Two rotary controls per instrument set heat and speed, and gloved fingers turn them. That makes 40,000 of this piece a year. Heights are from the panel face, along the shaft.

- Potentiometer shaft: 6 across, flatted to 4.5 over its last 7 mm, end at 9. The mark the user reads points away from the flat.
- Round the shaft the panel rises in a collar, 34 across at its top, 2.4 high. On that stands a drip lip, 13 across at its top, up to 5.4, with a 10 mm hole for the shaft.
- A scale ring of 22 mm radius surrounds it and must stay visible.

Turning takes 10 to 30 N mm, with end stops. The part pushes on without tools, must not wobble, and should keep spilled liquid off the shaft. The panel can reach 70 °C and is wiped with alcohol.

A good grip and a dry shaft decide this shape. The knob is 33 across, which leaves 5 mm to the scale, and 8 high with 2 mm walls. It is moulded in ABS.

Pushed home, its roof rests on the shaft's end at 9 and its rim hangs at 3, just 0.6 above the collar. The hollow inside covers the drip lip. The hub is 8.4 across and dips into the lip's 10 mm hole without touching, so liquid would have to climb over the lip to reach the shaft.

The bore is 6.1 with a flat that carries the torque. Three small ribs opposite stand 0.15 mm into the shaft's circle. They crush as the knob goes on and press the shaft against the flat, so normal tolerances don't cause wobble. A tapered mouth starts the shaft. A raised bar, 2 wide at its foot, 1.8 at its top and 1.2 proud, points away from the flat and can be felt through gloves.

CAD program (CadQuery, mm):

```python
"""Knob. z = 0 is its rim, 3 above the panel face. Its pointer lies toward -x. Three crush ribs in its bore press the shaft against the flat; mouth and ribs have a lead-in."""

from math import radians, sqrt, tan
import cadquery as cq

KNOB_D = 33
KNOB_H = 8
KNOB_WALL = 2
KNOB_PLAY = 0.1
RIB_BITE = 0.15
LEAD_IN = 0.4
POT_SHAFT = 6
POT_FLAT = 4.5
slant = lambda angle: tan(radians(angle))


def flatted(plane, d, flat_at):
    """The section of a shaft with a flat toward +x."""
    y = sqrt((d / 2) ** 2 - flat_at**2)
    return plane.moveTo(flat_at, y).threePointArc((-d / 2, 0), (flat_at, -y)).close()


depth = KNOB_H - KNOB_WALL

knob = cq.Workplane(obj=cq.Solid.makeCone(KNOB_D / 2, KNOB_D / 2 - KNOB_H * slant(3), KNOB_H))
knob = knob.faces(">Z").edges().fillet(0.8)

pointer = (
    cq.Workplane("XY", origin=(1.5 - KNOB_D / 4, 0, KNOB_H - 1))
    .slot2D(KNOB_D / 2 + 1, 2.2)
    .extrude(2.2, taper=5)
)
knob = knob.union(pointer)

cavity_r = (KNOB_D - 2 * KNOB_WALL - 0.6) / 2
knob = knob.cut(cq.Workplane(obj=cq.Solid.makeCone(cavity_r + depth * slant(3), cavity_r, depth)))

post_d, post_flat = POT_SHAFT + 2.4, POT_FLAT - POT_SHAFT / 2 + 1.2
growth = depth * slant(0.6)
post = flatted(cq.Workplane("XY"), post_d, post_flat).workplane(offset=depth)
post = flatted(post, post_d + 2 * growth, post_flat + growth).loft(combine=False)
knob = knob.union(post)

ribs = (
    cq.Workplane("XY")
    .polarArray(POT_SHAFT / 2 + 0.5 - RIB_BITE, 120, 120, 3)
    .circle(0.5)
    .extrude(depth)
)
bore = flatted(cq.Workplane("XY"), POT_SHAFT + KNOB_PLAY, POT_FLAT - POT_SHAFT / 2).extrude(depth).cut(ribs)
knob = knob.cut(bore)

mouth = flatted(
    cq.Workplane("XY"), POT_SHAFT + 2 * LEAD_IN, POT_FLAT - POT_SHAFT / 2 + LEAD_IN
).extrude(2, taper=20)
knob = knob.cut(mouth)

result = knob
```
